A pump crank shakes at 1,400 rpm unless something balances it. The turning parts and half of the swinging ones act like 0.9 kg at 5 mm from the shaft's axis, about 4,500 g·mm. Your part sits on the crank's free end and pulls the opposite way.

From the shaft's axis, with x toward the heavy side of the crank: an M5 screw into the shaft at x = 0, and an M5 screw into the eccentric at x = 15. The part must also press on a spacer ring, 37 outside and 30 inside, centred at x = 5, which holds the bearings. Free radius in the housing is 59. Ahead of the ring there are 25 mm for the part and its 5 mm screw heads. We build 1,500 pumps a year.

The balance needs mass on the −x side, and the ring needs a flat face round x = 5. One flat plate does both, so I laser cut it from 8 mm S235, drill it and zinc plate it.

The weight is a half disc of 49 mm radius, 10 mm inside the free radius. It gives 2/3 × 49³ × 8 mm × 7.85 g/cm³ = 4,930 g·mm. A round lobe of 19 mm radius at x = 5 covers the spacer ring with 0.5 mm to spare. The lobe lies partly on the wrong side and takes back about 480 g·mm, so roughly 4,450 remain, close to the 4,500 asked.

Two 5.5 mm holes take the screws. The one at x = 15 also stops the weight from turning on the shaft screw. Plate and screw heads fill 13 of the 25 mm. Corners are rounded to 4 mm.

CAD program (OpenSCAD, mm):

```openscad
// Counterweight.

$fn = 192;

CLEAR_5 = 5.5;
THROW = 5;
RING_D = 37;
WEIGHT_T = 8;
WEIGHT_R = 49;
WEIGHT_PIN = 15;
FILLET_R = 4;
eps = 0.01;

module half_disc() {
    difference() {
        circle(WEIGHT_R);
        translate([0, -WEIGHT_R - eps])
            square([WEIGHT_R + eps, 2 * (WEIGHT_R + eps)]);
    }
}

module weight_outline() {
    difference() {
        // Inner corners, where the ring meets the flat
        offset(r = -FILLET_R) offset(delta = FILLET_R)
            union() {
                // Outer corners, at the ends of the flat
                offset(r = FILLET_R) offset(delta = -FILLET_R)
                    half_disc();
                translate([THROW, 0])
                    circle(RING_D / 2 + 0.5);
            }
        for (x = [0, WEIGHT_PIN])
            translate([x, 0])
                circle(CLEAR_5 / 2);
    }
}

linear_extrude(WEIGHT_T)
    weight_outline();
```
